Design the closing cover under a servo's motor and circuit board. Positions are in mm from the centre of the servo's underside, z up, x toward the motor.
- It meets the shell above at z 3.4, outline 35.86 x 14.66. The shell has a rebate set in 0.5 and 0.6 deep.
- Four pan-head screws, 1.6 with heads 2.8 x 0.8, clamp the case at 32 x 10.6. Their heads seat at z 2.3 and must not stand below the underside.
- The board's underside is at z 8.8, its long edges at y ±6.1. Ledges stop it from above at x −12 and −1.6; keep it from dropping, without bending it.
- The motor's tabs reach down to z 1.3 at x 6.8.
- A soft lead grommet, 4.8 wide, lies on the seam at the −x end and is squeezed shut by this cover.
- Handled by users; 100,000 made yearly.

The cover carries little beyond screw clamping, so it is a shallow tray in PA6-GF30 with a 1 mm floor. That leaves 0.3 mm under the motor's tabs. A two-part injection mould makes it without slides.

Each screw head sits in a corner scoop that flares from 2.1 mm radius at the seat to 2.7 mm at the base and opens to the corner. The heads end 1.5 mm above the underside, and the driver has room.

Two posts rise from the floor at x −7.3, between the ledges that hold the board from above. They stop 0.2 mm short of the board, so closing the case never bends it. Each is thickened at the foot, where it joins the side wall.

A lip 0.6 mm high locates the cover in the rebate with 0.05 mm of play, and its ramped top guides it in. The lip is cut away over 4.8 mm at the lead, so the flat seam presses on the grommet.

The part in FreeCAD (millimetres):

```python
"""Bottom cover."""

import math
import FreeCAD as App
import Part
from FreeCAD import Vector

LENGTH, WIDTH, CORNER_R = 36.2, 15, 0.7  # at the upper seam, where the case is widest
WALL, DRAFT, EDGE_R = 1, 0.5, 0.3
LEAD_IN, BREAK = 0.3, 0.1  # the chamfer that guides a piece in, and a broken edge, as at both seams
LOW_SEAM = 3.4
HIGH_SEAM = 23.1
LIP_H, LIP_SET, LIP_PLAY, LIP_RAMP = 0.6, 0.55, 0.05, 35  # stepped lip at both seams, and the angle of its lead-in
SCREW_PITCH, SCREW_BOSS = (32, 10.6), 3.6
RELIEF_R, HEAD_SEAT, BASE_R = (2.1, 2.7), 2.3, 1  # the corner scoops that take the screw heads flare from the seat to the base
RIB = 0.9
TAPER = math.tan(math.radians(DRAFT))
LOW_LENGTH, LOW_WIDTH = (size - 2 * TAPER * (HIGH_SEAM - LOW_SEAM) for size in (LENGTH, WIDTH))
END_WALL_X = -LOW_LENGTH / 2
BOARD_Z = 8.8
POST_X = -7.3
LEDGE_REACH = 5.4
BOARD_PLAY = 0.2  # over the posts, so that closing the case never bends the board
SCREW_CLEARANCE = 1.8
NOTCH_W = 4.8
UP = Vector(0, 0, 1)


def rounded_rectangle(length, width, radius, z):
    """A rectangle with round corners, centred on the Z axis at height z."""
    x, y = length / 2 - radius, width / 2 - radius
    centres = [(x, y), (-x, y), (-x, -y), (x, -y)]
    arcs = [Part.makeCircle(radius, Vector(cx, cy, z), UP, 90 * i, 90 * i + 90) for i, (cx, cy) in enumerate(centres)]
    edges = []
    for i, arc in enumerate(arcs):
        following = arcs[(i + 1) % 4]
        edges += [arc, Part.makeLine(arc.Vertexes[-1].Point, following.Vertexes[0].Point)]
    return Part.Wire(edges)


def rectangle(x, y, length, width, z):
    """A rectangle centred on (x, y) at height z."""
    corners = [(-1, -1), (1, -1), (1, 1), (-1, 1), (-1, -1)]
    return Part.makePolygon([Vector(x + i * length / 2, y + j * width / 2, z) for i, j in corners])


def prism(wire, height):
    return Part.Face(wire).extrude(Vector(0, 0, height))


def case_outline(z, inset=0):
    """The case in plan at the lower seam, set in by inset and drawn at height z."""
    return rounded_rectangle(LOW_LENGTH - 2 * inset, LOW_WIDTH - 2 * inset, max(CORNER_R - inset, 0.4), z)


def at_height(part, z):
    """The edges that lie flat at height z."""
    return [e for e in part.Edges if all(abs(v.Z - z) < 1e-3 for v in e.Vertexes)]


def bore(d, z_mouth, z_end, flare):
    """The room of a round hole along Z, d across at its far end. Its mouth has a chamfer LEAD_IN deep and flare wide."""
    profile = Part.makePolygon([
        Vector(0, 0, z_mouth),
        Vector(d / 2 + flare, 0, z_mouth),
        Vector(d / 2, 0, z_mouth + LEAD_IN),
        Vector(d / 2, 0, z_end),
        Vector(0, 0, z_end),
        Vector(0, 0, z_mouth),
    ])
    return Part.Face(profile).revolve(Vector(0, 0, 0), UP, 360)


def lip(z_seam):
    """The lip that stands on a seam, still solid, with a ramp round its top."""
    length, width = LOW_LENGTH - 2 * LIP_SET, LOW_WIDTH - 2 * LIP_SET
    radius = max(CORNER_R - LIP_SET, 0.4)
    ramp = LEAD_IN * math.tan(math.radians(LIP_RAMP))
    z_ramp = z_seam + LIP_H - LEAD_IN
    step = prism(case_outline(z_seam, LIP_SET), LIP_H - LEAD_IN)
    top = Part.makeLoft([
        rounded_rectangle(length, width, radius, z_ramp),
        rounded_rectangle(length - 2 * ramp, width - 2 * ramp, radius - ramp, z_seam + LIP_H),
    ], True, True)
    return step.fuse(top).removeSplitter()


def hollow(outline, z_mouth, z_floor):
    """The room inside a shell, its floor blended into its walls."""
    room = prism(outline, z_mouth - z_floor)
    return room.makeFillet(EDGE_R - 0.05, at_height(room, z_floor))


SCREW_PLACES = [(x * SCREW_PITCH[0] / 2, y * SCREW_PITCH[1] / 2) for x in (-1, 1) for y in (-1, 1)]
CORNER_PLACES = [(x * (SCREW_PITCH[0] + SCREW_BOSS) / 2, y * (SCREW_PITCH[1] + SCREW_BOSS) / 2) for x in (-1, 1) for y in (-1, 1)]


def corner_bosses(z, height):
    """The four screw bosses, each filled out into its corner of the wall."""
    boss = prism(rounded_rectangle(2 * SCREW_BOSS, 2 * SCREW_BOSS, SCREW_BOSS / 2, z), height)
    return [boss.translated(Vector(x, y, 0)) for x, y in CORNER_PLACES]


def corner_scoops():
    """The room of the four screw heads: a cone round each, open toward its corner."""
    scoops = []
    for (x, y), (corner_x, corner_y) in zip(SCREW_PLACES, CORNER_PLACES):
        cone = Part.makeCone(RELIEF_R[1], RELIEF_R[0], HEAD_SEAT, Vector(x, y, 0))
        # The seam of the cone faces the open corner
        cone.rotate(Vector(x, y, 0), UP, math.degrees(math.atan2(y, x)))
        corner = Part.makeBox(SCREW_BOSS, SCREW_BOSS, HEAD_SEAT, Vector(corner_x - SCREW_BOSS / 2, corner_y - SCREW_BOSS / 2, 0))
        scoops.append(cone.fuse(corner))
    return scoops


def bottom_floor(wall, z):
    """The bottom cover's hollow in plan, at that distance from its outside."""
    x, y = LOW_LENGTH / 2 - wall, LOW_WIDTH / 2 - wall
    screw_x, screw_y = SCREW_PITCH[0] / 2, SCREW_PITCH[1] / 2
    r = sum(RELIEF_R) / 2 + wall
    # Where the arc round a screw meets the end wall and the side wall
    end_y = screw_y - math.sqrt(r**2 - (x - screw_x) ** 2)
    side_x = screw_x - math.sqrt(r**2 - (y - screw_y) ** 2)
    mid_x, mid_y = screw_x - r * math.sqrt(0.5), screw_y - r * math.sqrt(0.5)

    def line(a, b):
        return Part.LineSegment(Vector(*a, z), Vector(*b, z)).toShape()

    def arc(a, b, c):
        return Part.Arc(Vector(*a, z), Vector(*b, z), Vector(*c, z)).toShape()

    return Part.Wire([
        line((x, -end_y), (x, end_y)),
        arc((x, end_y), (mid_x, mid_y), (side_x, y)),
        line((side_x, y), (-side_x, y)),
        arc((-side_x, y), (-mid_x, mid_y), (-x, end_y)),
        line((-x, end_y), (-x, -end_y)),
        arc((-x, -end_y), (-mid_x, -mid_y), (-side_x, -y)),
        line((-side_x, -y), (side_x, -y)),
        arc((side_x, -y), (mid_x, -mid_y), (x, -end_y)),
    ])


base = prism(rounded_rectangle(LOW_LENGTH, LOW_WIDTH, BASE_R + BREAK, 0), HEAD_SEAT)
base = base.makeFillet(BASE_R, at_height(base, 0))
base = base.cut(corner_scoops())
rim = prism(case_outline(HEAD_SEAT), LOW_SEAM - HEAD_SEAT)
rim = rim.makeChamfer(BREAK, at_height(rim, LOW_SEAM))
cover = base.fuse(rim).removeSplitter()

# Lip, hollow and the two posts that trap the board
cover = cover.fuse(lip(LOW_SEAM)).removeSplitter()
cover = cover.cut(Part.makeBox(4 * WALL, NOTCH_W, LIP_H, Vector(END_WALL_X - 2 * WALL, -NOTCH_W / 2, LOW_SEAM)))
lip_room = prism(case_outline(LOW_SEAM, WALL), LIP_H).cut(corner_bosses(LOW_SEAM, LIP_H))
cover = cover.cut(lip_room)
cover = cover.cut(hollow(bottom_floor(WALL, WALL), LOW_SEAM, WALL)).removeSplitter()

post_out = LOW_WIDTH / 2 - WALL - 2 * LIP_PLAY
post_h = BOARD_Z - BOARD_PLAY - WALL
post_w = post_out - LEDGE_REACH + 0.2
posts = []
for side in (-1, 1):
    y = side * (LEDGE_REACH + post_out - 0.2) / 2
    posts.append(Part.makeLoft([
        rectangle(POST_X, y, 2 * RIB, post_w, WALL),
        rectangle(POST_X, y, 2 * RIB - 2 * TAPER * post_h, post_w - 2 * TAPER * post_h, WALL + post_h),
    ], True, True))
cover = cover.multiFuse(posts).removeSplitter()
feet = [prism(rectangle(POST_X, side * post_out, 2 * RIB + 0.2, WALL, WALL), LOW_SEAM + LIP_H - WALL) for side in (-1, 1)]
cover = cover.multiFuse(feet).removeSplitter()

screw_bore = bore(SCREW_CLEARANCE, HEAD_SEAT, LOW_SEAM + LIP_H, flare=BREAK)
cover = cover.cut([screw_bore.translated(Vector(x, y, 0)) for x, y in SCREW_PLACES])

result = cover.removeSplitter()
Part.show(result)
```
